Close a gel-filled power module and hold its terminals. From the module's centre and cooling face, the walls end at z 25, 136 × 126 mm inside, notched round M6 bolts at x ±62, y 0 and ±57. Dams 1.2 mm thick and equally high part off the four corners beyond x ±55.8 and y ±36.3, where screws with washers at (±62.5, ±43) hold the walls down. Upright 20 × 1.5 mm copper strips come through at (−15, 29), (−15, −32.5), (15, 32.5) and (15, −29); strips of 9 × 0.8 mm at (35, −4.6), (46, 11.4) and (60.5, −23.6). They are folded towards +y over loose nuts: M8 flange nuts at x ±15, y 47 and −14.5, top at z 36.5, 10 N m; square M4 nuts 7.1 mm in front of the small strips, top at z 27, 2 N m. Screws reach z 22 and 19.8 and must stay out of the gel at z 17. The left and right poles, 10 mm apart, need 14 mm of creepage. Busbars pull with 100 N; service is up to 125 °C; 20,000 a year.

PPS with 40 % glass resists both the heat and the nuts. Each M8 pocket is 13.3 mm across flats, 0.15 mm clear per side. At 10 N m, six half-flats of 3.75 × 6 mm at a 2.5 mm lever see about 30 MPa. Closed wells below end at z 21.5 and 19.3, clear of the screw tips and above the gel.

The deck is at z 27. A 55 mm wide block rises to z 36.5, cored to about 2 mm walls, and a groove 5 wide and 4 deep splits it into two ridges. The surface path between poles becomes about 17 mm. Beneath, a 1.6 mm wall dips 2 mm into the gel.

Every strip passes a sleeve, 11.5 or 6 mm long, to be filled with epoxy: 100 N on a large strip is about 0.3 MPa. Flared mouths lead all seven strips in together.

A 4 mm skirt centres the lid in the walls with 0.2 mm of play.

The model, in build123d:

```python
"""Lid."""

from math import pi
from build123d import *

WIDTH, LENGTH, HEIGHT = 140, 130, 38
BOLT_ROWS = 124
BOLT_PITCH = 57
PLATE_T = 5
SCREW_X = 62.5
SCREW_Y = 43
SEAM_Z, DECK_Z, NOTCH_R, DRAFT = 25, 27, 6.5, 1
RIDGES_W, GROOVE_W, GROOVE_DEPTH = 55, 5, 4
LID_T = DECK_Z - SEAM_Z
RIM = 2
PLAY = 0.2
CORNER_R = 1
ROOT_R = 0.5
DAM_R, DAM_T = 5.5, 1.2  # at the seam; dams keep the gel from the screws' open threads, and their roots clear the washers
RIB_T, WELL_PLAY = 1.2, 0.5
SKIRT_H = 4  # centres the lid in the frame, and is the lap of its epoxy joint
BARRIER_T, BARRIER_Z = 1.6, 15  # wall between collector and emitter; it dips 2 into the gel
SLEEVE_T, WAIST, FLARE, FLARE_H = 1.8, 3, 1, 2  # each riser is bonded into a sleeve with a flared mouth
POWER_X, HALF_Y, POWER_NUT_Y = 15, 30.75, 16.25
STAGGER = 1.75  # like tabs leave the lid this far to each side of a half's centre line; their oblong eyes take that up
POWER = dict(t=1.5, w=20, reach=29, hole_at=17, hole=(10, 12.5), corner=1.5, slot=22, fold=3,
             k=0.43, depth=16, sleeve=11.5, shoulders=25)  # the fold's neutral line, screw depth, sleeve length, width over the shoulders
M8 = dict(d=8, pitch=1.25, sides=6, af=13, h=8, play=0.15, wall=2.4)  # DIN 6923 nut, and its pocket for 10 N m
FLANGE_D = 17.9
FLANGE_T = 2
RIDGE_Z = HEIGHT - POWER["t"]
HALVES = (HALF_Y, -HALF_Y)
COLLECTORS, EMITTERS = [[(s * POWER_X, y + s * STAGGER) for y in HALVES] for s in (-1, 1)]
POWER_NUTS = [Location((s * POWER_X, y + POWER_NUT_Y, RIDGE_Z), 90) for s in (-1, 1) for y in HALVES]
SIGNALS = {"G": (35, 2.5), "E": (46, 18.5), "C": (60.5, -16.5)}
SIGNAL = dict(t=0.8, w=9, reach=15, hole_at=7.5, hole=(5, 6.5), corner=1, slot=9.8, fold=0.8,
              k=0.38, depth=8, sleeve=6, shoulders=12)  # the fold's neutral line, screw depth, sleeve length, width over the shoulders
M4 = dict(d=4, pitch=0.7, sides=4, af=7, h=3.2, play=0.1, wall=1.5)  # square nut, whose corners bear beside the eye; 2 N m
RISERS = {net: (x, y - SIGNAL["hole_at"] + SIGNAL["t"] / 2) for net, (x, y) in SIGNALS.items()}
SIGNAL_NUTS = [Location((x, y, DECK_Z), 45) for x, y in SIGNALS.values()]
SLOTS = [(Pos(*at, RIDGE_Z), POWER) for at in COLLECTORS + EMITTERS] + [(Pos(*at, DECK_Z), SIGNAL) for at in RISERS.values()]


def lean(z):
    """How far the housing's drafted wall has moved in at height z."""
    return (z - PLATE_T) * DRAFT * pi / 180


def housing_outline(inset):
    """The housing's plan, notched round the six bolt heads."""
    r = NOTCH_R + inset
    with BuildSketch() as plan:
        Rectangle(WIDTH - 2 * inset, LENGTH - 2 * inset)
        with GridLocations(BOLT_ROWS + 4 * r, 0, 2, 1):
            SlotOverall(6 * r, 2 * r, mode=Mode.SUBTRACT)
        with GridLocations(BOLT_ROWS + 4 * r, 2 * BOLT_PITCH + 4 * r, 2, 2):
            RectangleRounded(6 * r, 6 * r, r, mode=Mode.SUBTRACT)
    return plan.sketch


def dam_outline(r):
    """The four corners, out to r beyond the frame screws."""
    with BuildSketch() as plan, GridLocations(WIDTH, LENGTH, 2, 2):
        RectangleRounded(WIDTH - 2 * (SCREW_X - r), LENGTH - 2 * (SCREW_Y - r), r)
    return plan.sketch


def nut_pocket(tab, nut, wall=0):
    """The nut's seat and a closed screw well below z = 0; with a wall, the boss round them."""
    with BuildPart() as pocket:
        with BuildSketch():
            RegularPolygon(nut["af"] / 2 + nut["play"] + wall, nut["sides"], major_radius=False)
        extrude(amount=-nut["h"] - PLAY - wall, taper=DRAFT / 2)
        with BuildSketch():
            Circle(nut["d"] / 2 + WELL_PLAY + wall)
        extrude(amount=tab["t"] - tab["depth"] - WELL_PLAY - wall, taper=DRAFT)
        if nut is M8:  # room for the flange, with a thinner wall against sink
            with BuildSketch():
                Circle(FLANGE_D / 2 + PLAY + 0.6 * wall)
            extrude(amount=-FLANGE_T - PLAY - 0.6 * wall, taper=DRAFT)
    return pocket.part


def tab_slot(tab):
    """A slot from z = 0 down to its waist, rounded on the edge that the tab is folded over."""
    half, r = tab["t"] / 2 + PLAY, tab["fold"] - PLAY
    with BuildPart() as slot:
        with BuildSketch(Plane.YZ):
            with BuildLine():
                Polyline((half + r, 0), (-half, 0), (-half, -WAIST), (half, -WAIST), (half, -r))
                RadiusArc((half, -r), (half + r, 0), r)
            make_face()
        extrude(amount=tab["slot"] / 2, both=True)
    return slot.part


def tab_funnel(tab):
    """The slot from its waist down to the sleeve's mouth, which leads the upright tab in."""
    with BuildPart() as funnel:
        for depth, flare in ((WAIST, 0), (tab["sleeve"] - FLARE_H, 0), (tab["sleeve"], FLARE)):
            wider = (depth - WAIST) * DRAFT * pi / 180
            with BuildSketch(Plane.XY.offset(-depth)):
                Rectangle(tab["slot"] + wider, tab["t"] + 2 * (PLAY + flare) + wider)
        loft(ruled=True)
    return funnel.part


def long_edges(part, z):
    """The two longest edges at height z."""
    return part.edges().filter_by_position(Axis.Z, z - 0.1, z + 0.1).sort_by(SortBy.LENGTH)[-2:]


def lid_body():
    """The lid without the recesses in its top."""
    inside_l, groove_z = LENGTH - 2 * (RIM + PLAY + RIB_T), RIDGE_Z - GROOVE_DEPTH
    with BuildPart() as hollow:  # the ridges are cored out round the sleeves and the ribbed nut bosses
        with BuildSketch(Plane.XY.offset(SEAM_Z)):
            RectangleRounded(RIDGES_W - 2 * LID_T, inside_l, CORNER_R)
        extrude(amount=RIDGE_Z - DECK_Z, taper=DRAFT)
        with BuildSketch(Plane.XY.offset(RIDGE_Z)):
            Rectangle(GROOVE_W + 2 * LID_T, LENGTH)
            with Locations([(0, y + POWER_NUT_Y) for y in HALVES]):
                Rectangle(RIDGES_W, RIB_T + PLAY)
        extrude(amount=-GROOVE_DEPTH - LID_T, taper=DRAFT, mode=Mode.SUBTRACT)
        with BuildSketch(Plane.XY.offset(RIDGE_Z)), Locations(COLLECTORS + EMITTERS):
            Rectangle(POWER["slot"] + 2 * SLEEVE_T, POWER["t"] + 2 * (PLAY + SLEEVE_T))
        extrude(amount=-POWER["sleeve"], taper=DRAFT, mode=Mode.SUBTRACT)
        fillet(hollow.edges().group_by(Axis.Z)[-1], ROOT_R)
    with BuildPart() as skirt:
        for inset, taper, mode in ((PLAY, DRAFT, Mode.ADD), (PLAY + RIB_T, -DRAFT, Mode.SUBTRACT)):
            with BuildSketch(Plane.XY.offset(SEAM_Z)):
                add(housing_outline(RIM + inset + CORNER_R))
                add(dam_outline(DAM_R + DAM_T + inset + CORNER_R), mode=Mode.SUBTRACT)
                offset(amount=CORNER_R)
            extrude(amount=-SKIRT_H, taper=taper, mode=mode)
    with BuildPart() as lid:
        with BuildSketch(Plane.XY.offset(SEAM_Z)):
            add(housing_outline(lean(SEAM_Z)))
        extrude(amount=LID_T, taper=DRAFT)
        with BuildSketch(Plane.XY.offset(SEAM_Z)):
            Rectangle(RIDGES_W, LENGTH - 2 * lean(SEAM_Z))
        extrude(amount=RIDGE_Z - SEAM_Z, taper=DRAFT)
        fillet(long_edges(lid.part, DECK_Z), ROOT_R)  # a quarter of the wall, so that ridges and groove stay crisp
        with BuildSketch(Plane.XY.offset(RIDGE_Z)):  # creepage groove between collector and emitter
            Rectangle(GROOVE_W, LENGTH)
        extrude(amount=-GROOVE_DEPTH, taper=DRAFT, mode=Mode.SUBTRACT)
        fillet(long_edges(lid.part, groove_z), ROOT_R)
        add(hollow.part, mode=Mode.SUBTRACT)
        add(skirt.part)
        with BuildSketch(Plane.XY.offset(groove_z - LID_T)):
            Rectangle(BARRIER_T, inside_l + RIB_T)
        extrude(amount=BARRIER_Z - groove_z + LID_T, taper=DRAFT)
        fillet(long_edges(lid.part, groove_z - LID_T), ROOT_R)
        with BuildSketch(Plane.XY.offset(DECK_Z)), Locations(*RISERS.values()):
            Rectangle(SIGNAL["slot"] + 2 * SLEEVE_T, SIGNAL["t"] + 2 * (PLAY + SLEEVE_T))
        extrude(amount=-SIGNAL["sleeve"], taper=DRAFT)
        add([place * nut_pocket(POWER, M8, M8["wall"]) for place in POWER_NUTS])
        add([place * nut_pocket(SIGNAL, M4, M4["wall"]) for place in SIGNAL_NUTS])
        add([place * tab_funnel(tab) for place, tab in SLOTS], mode=Mode.SUBTRACT)
    return lid.part


def lid_recesses():
    """Nut pockets and terminal slots, all open to the top."""
    return ([place * nut_pocket(POWER, M8) for place in POWER_NUTS]
            + [place * nut_pocket(SIGNAL, M4) for place in SIGNAL_NUTS]
            + [place * tab_slot(tab) for place, tab in SLOTS])


with BuildPart() as lid:
    add(lid_body())
    add(lid_recesses(), mode=Mode.SUBTRACT)

result = lid.part
```
